In two joints of a welding robot, cables run through the middle of a fast hollow shaft. A fixed tube has to keep them off it. One pattern should serve both places.
- Clear way for the cables: at least 48 mm.
- Upright place: held in a 55 mm JS7 bore, 17 long, in an iron deck. A 55 mm lip seal lies 146 to 151 mm below the deck's face and keeps grease in. The seal stands still, while the tube turns in it with the deck, at up to 34 rpm. The shaft around the tube has a 58 mm bore.
- Level place: held in a 55 mm JS7 bore, 11 long, in an aluminium cover. The shaft has a 57 mm bore, turns at up to 3,300 rpm and ends 155 mm from the cover's outer face.
- Both are fitted from the outer face and must not slip inward.
- Cables twist and slide inside.
- Quantity: 800 a year.

The seal and the 57 mm shaft settle the outside at 55 mm, which leaves 1 mm all round at 3,300 rpm. A 2.5 mm wall then gives a 50 mm way. Precision steel tube comes close to these sizes, so the part is turned from it, with a surface fit for the lip seal.

Below its collar the tube is 160 mm long. That covers the level shaft by 5 mm and passes the seal by 9.

Only the 18 mm next to the collar measures 55.07 mm and presses into the bore. The rest slides through. A JS7 bore may be as small as 54.985, so at a plain 55.00 some tubes would have to be forced by up to 0.015 mm. The rest is therefore toleranced 55 f7, which is 54.94 to 54.97 mm and suits the seal too; the model has it at 54.96. Even the tightest pair then has 0.015 mm of play. The collar, 59 mm wide and 3 thick, stops it on the outer face and keeps it from slipping in.

The leading end has a slim taper, 0.6 by 1.6 mm, so that it doesn't cut the seal's lip. Both mouths are bevelled inside, where cables rub. Blackening adds no thickness that would upset the fit.

The model, in CadQuery:

```python
"""Cable tube. Keeps the cables off the hollow shaft. z = 0 is the leading end; the collar rests on the outer face of the deck or cover at z = 160."""

import cadquery as cq

LEAD = 0.5  # chamfer on the collar's outer edge
SLIP = 0.04  # off the length that slides through the bore: 54.96, within 55 f7

BORE = 50  # clear way for the cables
TUBE_D, TUBE_LENGTH, TUBE_COLLAR, TUBE_SEAT, TUBE_PRESS = 55, 160, (59, 3), 18, 0.07
CABLE_TUBE = [
    (BORE / 2, 1),
    (BORE / 2 + 1, 0),
    ((TUBE_D - SLIP) / 2 - 0.6, 0),
    ((TUBE_D - SLIP) / 2, 1.6),
    ((TUBE_D - SLIP) / 2, TUBE_LENGTH - TUBE_SEAT - 1),
    ((TUBE_D + TUBE_PRESS) / 2, TUBE_LENGTH - TUBE_SEAT),
    ((TUBE_D + TUBE_PRESS) / 2, TUBE_LENGTH),
    (TUBE_COLLAR[0] / 2, TUBE_LENGTH),
    (TUBE_COLLAR[0] / 2, TUBE_LENGTH + TUBE_COLLAR[1] - LEAD),
    (TUBE_COLLAR[0] / 2 - LEAD, TUBE_LENGTH + TUBE_COLLAR[1]),
    (BORE / 2 + 2, TUBE_LENGTH + TUBE_COLLAR[1]),
    (BORE / 2, TUBE_LENGTH + TUBE_COLLAR[1] - 2),
]

result = cq.Workplane("XZ").polyline(CABLE_TUBE).close().revolve(360, (0, 0), (0, 1))
```
